Please design the screen for the side walls of a pool cleaner's coarse debris basket. It stops leaves and grit above about 0.2 mm and lets finer dirt through to a second stage.

The basket is injection moulded in polypropylene with flat side walls 2.4 mm thick. Measure along the wall's inner face: u rearward, v up from the basket's floor. Three openings, parted by struts, share a field with corners (62.8, 8.9), (103.4, 8.9), (107.0, 98.1) and (41.2, 98.1). The wall stays flat for 4 mm beyond that field on every side. Its inner face should stay smooth, so that leaves slide out.

When the screen is clogged, suction puts 0.03 bar across it. It lives in chlorinated water. Left and right walls mirror each other, which makes 60,000 screens a year.

A woven polyester of 150 micrometres suits the grit size and stands pool water. It is cut flat with a die, because the wall is flat and the cut needs no forming.

The outline is the field of the openings plus a 3.5 mm lap all round. That stays within the 4 mm of flat wall, so the cloth never has to bend round a corner. The piece is 96 mm high, about 47 mm wide at the foot and 74 mm at the top.

The cloth is 0.2 mm thick. It lies on the mould's core, and the basket is moulded round its edges and over the struts. It ends up flush with the inner face and needs no frame or glue.

Clogged, it carries 0.003 N/mm² x 4,740 mm² = 14 N, spread over the lap and the struts. A plain sheet has no hand, so the same cut turned over serves the other wall.

The part in build123d (millimetres):

```python
"""Coarse side mesh."""

import math
from build123d import *

DRAFT = 0.6
LEDGE_Z = 168
LID_Z = 173
UPPER_RIM_Z = LEDGE_Z + 2.4
BASKET_WALL = 2.4
MESH_T = 0.2
MESH_LAP = 3.5
PANE_SPAN = (0.08, 0.88)
BASKETS = {  # rim outline and height, floor outline and height, saddle; upper basket and lid hold 3.3 litres
    "lower": (((93, 23, 9), (93, 122, 10)), UPPER_RIM_Z, ((84, 53, 8), (84, 118, 8)), 50, ((25, 48, 0), (10, 100, 6))),
    "upper": (((89.5, 27, 7), (89.5, 118.5, 7)), LID_Z, ((79, 55, 6), (79, 113, 6)), 62, ((29, 60, 0), (14, 107, 6))),
}


def tan(degrees):
    return math.tan(math.radians(degrees))


def mix(low, high, part):
    return low + (high - low) * part


def both(half):
    """A symmetric outline from the corners of its +u half."""
    return [*half, *((-c[0], *c[1:]) for c in half[::-1] if c[0])]


def outline(corners, inset=0, taper=0):
    """A closed wire through corners (u, v, radius), moved inward by inset. Its radii bear a further inset of taper."""
    points = [Vector(*c[:2]) for c in corners]
    hand = math.copysign(1, sum(p.cross(q).Z for p, q in zip(points, points[1:] + points[:1])))
    rounds = []
    for k, (corner, point) in enumerate(zip(corners, points)):
        a, b = (point - points[k - 1]).normalized(), (points[(k + 1) % len(points)] - point).normalized()
        point = point + Vector(-a.Y - b.Y, a.X + b.X) * (hand * inset / (1 + a.dot(b)))
        if len(corner) < 3 or not corner[2]:
            rounds.append([point])
            continue
        turn = math.atan2(a.cross(b).Z, a.dot(b))
        convex = math.copysign(1, turn * hand)
        radius = max(corner[2] - inset * convex, 0.3 + max(taper * convex, 0))
        reach = radius * math.tan(abs(turn) / 2)
        rounds.append([point - a * reach, point + (b - a).normalized() * radius * (1 / math.cos(turn / 2) - 1), point + b * reach])
    edges = []
    for k, (this, following) in enumerate(zip(rounds, rounds[1:] + rounds[:1])):
        assert (following[0] - this[-1]).dot(points[(k + 1) % len(points)] - points[k]) > 0, f"no room for the radius at {corners[k]}"
        if len(this) == 3:
            edges.append(Edge.make_three_point_arc(*this))
        edges.append(Edge.make_line(this[-1], following[0]))
    return Wire(edges)


def station(along, w):
    """The sketch plane at w along an axis. Its u and v are y, z along "x"; x, z along "y"; x, y along "z"."""
    return {"x": Plane.YZ.offset(w), "y": Plane.XZ.offset(-w), "z": Plane.XY.offset(w)}[along]


def sketch(corners, w=0, along="z", inset=0, taper=0):
    return station(along, w) * Face(outline(corners, inset, taper))


class Pad(BasePartObject):
    """An outline extruded from start to end. It narrows toward end by the draft, or widens if that is negative."""

    def __init__(self, corners, start, end, draft=DRAFT, inset=0, along="z", mode=Mode.ADD):
        base = sketch(corners, start, along, inset, abs(end - start) * tan(draft))
        way = station(along, end).origin - station(along, start).origin
        solid = Solid.extrude(base, way)
        if draft:
            walls = [f for f in solid.faces() if abs(f.normal_at().dot(way.normalized())) < 0.5]
            solid = solid.draft(walls, Plane(station(along, start).origin, z_dir=way), draft)
        super().__init__(solid, mode=mode)


def basket_corner(name, end, z):
    """x, y and radius of a basket's front corner (end 0) or rear corner (1) at height z."""
    rim, top, floor, bottom, _ = BASKETS[name]
    return [mix(low, high, (z - bottom) / (top - bottom)) for low, high in zip(floor[end], rim[end])]


def basket_level(name, part):
    """The height of a part of the panes' span."""
    _, top, _, bottom, _ = BASKETS[name]
    return mix(bottom, top, mix(*PANE_SPAN, part))


def side_field(name, u, v):
    """A point (y, z) of the flat of a side wall that the panes may take."""
    z = basket_level(name, v)
    (_, front, front_r), (_, rear, rear_r) = (basket_corner(name, end, z) for end in (0, 1))
    return mix(front + front_r + MESH_LAP + 0.5, rear - rear_r - MESH_LAP - 0.5, u), z


def end_field(name, end):
    """The same of the front or rear wall: corners (x, z) of its left half, from the top corner down and over the saddle."""
    saddle, clear = BASKETS[name][4], BASKET_WALL + MESH_LAP + 1
    low, high = basket_level(name, 0), basket_level(name, 1)
    edge = lambda z: basket_corner(name, end, z)[0] - basket_corner(name, end, z)[2] - MESH_LAP - 0.5
    flank = lambda z: mix(saddle[0][0], saddle[1][0], (z - saddle[0][1]) / (saddle[1][1] - saddle[0][1])) + clear
    crest = saddle[1][1] + clear
    return [(edge(high), high), (edge(low), low), (flank(low), low), (flank(crest), crest)]


def mesh_place(name, wall):
    """The inner face of a basket's wall, with its origin at the floor's height. The mesh lies flush with it, in the wall."""
    _, top, _, bottom, _ = BASKETS[name]
    end, hand = {"left": (0, 1), "right": (0, -1), "front": (0, -1), "rear": (1, 1)}[wall]
    sideways, inside = wall in ("left", "right"), BASKET_WALL * 1.05
    at = lambda z, corner: Vector(hand * (corner[0] - inside), 0, z) if sideways else Vector(0, corner[1] - hand * inside, z)
    foot, head = (at(z, basket_corner(name, end, z)) for z in (bottom, top))
    along = Vector(0, 1, 0) if sideways else Vector(-hand, 0, 0)
    return Plane(foot, x_dir=along, z_dir=along.cross(head - foot)).offset(-MESH_T * (wall == "right"))


def mesh_outline(name, wall):
    """The flat cut of one wall's mesh, without its lap: the panes' field."""
    bottom, rise = BASKETS[name][3], mesh_place(name, wall).y_dir.Z
    corners = both(end_field(name, wall == "rear")) if wall in ("front", "rear") else [side_field(name, u, v) for u, v in ((0, 0), (1, 0), (1, 1), (0, 1))]
    return [(u, (z - bottom) / rise) for u, z in corners]


name = "upper"
wall = "left"

with BuildPart() as mesh:
    Pad(mesh_outline(name, wall), 0, MESH_T, 0, -MESH_LAP)

result = mesh.part
```
